A drive wheel comes up through an opening in a robot's floor and would throw grit at the electronics. Each of the two wheels needs a guard over it, which makes 100 guards a year.

Datum: x outward from the robot's middle, y from the axle, heights from the floor sheet's top.
- Tyre: 156.4 mm in diameter, from x = 271 to 309, its top at 103. It can rise by 7 mm and shift by 1 mm along y.
- For a tyre change the wheel slides outward to x = 348 and drops through the opening, with the guard in place.
- A rocking arm passes at x = 269, without moving sideways.
- The opening ends at y = ±86. The floor has M4 threads at x = 286 and 331, y = ±100.
- A suspension pad on the floor begins at y = -112.
- A moving deck comes down to 159.

Grit leaves a tyre mainly in its own plane, so the guard needs a front, a roof and a back; its sides can stay open. The open outer side also lets the wheel slide out for a tyre change.

That makes it one strip of 2 mm 5052 aluminium, laser cut and bent four times, with no welding and no tooling. It is 75 mm wide, from x = 271 to 346. The inner edge clears the rocking arm by 2 mm, which is enough because the arm doesn't move sideways.

Inside, the walls stand at y = ±86, flush with the opening, and the roof is at 117. With the tyre fully raised, about 7 mm remains above it and as much at front and back. The feet turn outward and end at y = ±108, 4 mm short of the pad. Four 4.5 mm holes take the M4 screws.

CAD program (CadQuery, mm):

```python
"""Wheel arch."""

import cadquery as cq

ALU = 2
WELL_Y = (60, 86)
ARCH_X, ARCH_H, ARCH_FOOT, ARCH_SCREWS = (271, 346), 119, 108, ((286, 331), 100)

ARCH_HOLES = [(x, s * ARCH_SCREWS[1]) for x in ARCH_SCREWS[0] for s in (1, -1)]


def at_corners(*corners):
    """Picks the edges along x at the given (y, z), on both sides of the arch."""
    def test(edge):
        c = edge.Center()
        return any(abs(abs(c.y) - y) < 0.01 and abs(c.z - z) < 0.01 for y, z in corners)
    return test


inner, outer = WELL_Y[1], WELL_Y[1] + ALU
half = [
    (inner, ARCH_H - ALU),
    (inner, 0),
    (ARCH_FOOT, 0),
    (ARCH_FOOT, ALU),
    (outer, ALU),
    (outer, ARCH_H),
]

result = (
    cq.Workplane("YZ")
    .workplane(offset=ARCH_X[0])
    .polyline(half + [(-y, z) for y, z in half[::-1]])
    .close()
    .extrude(ARCH_X[1] - ARCH_X[0])
    # bends of the sheet: ALU inside, 2 * ALU outside
    .edges("|X")
    .filter(at_corners((inner, 0), (outer, ARCH_H)))
    .fillet(2 * ALU)
    .edges("|X")
    .filter(at_corners((outer, ALU), (inner, ARCH_H - ALU)))
    .fillet(ALU)
)

screws = cq.Workplane("XY").pushPoints(ARCH_HOLES).circle(4.5 / 2).extrude(ALU)
result = result.cut(screws)
```
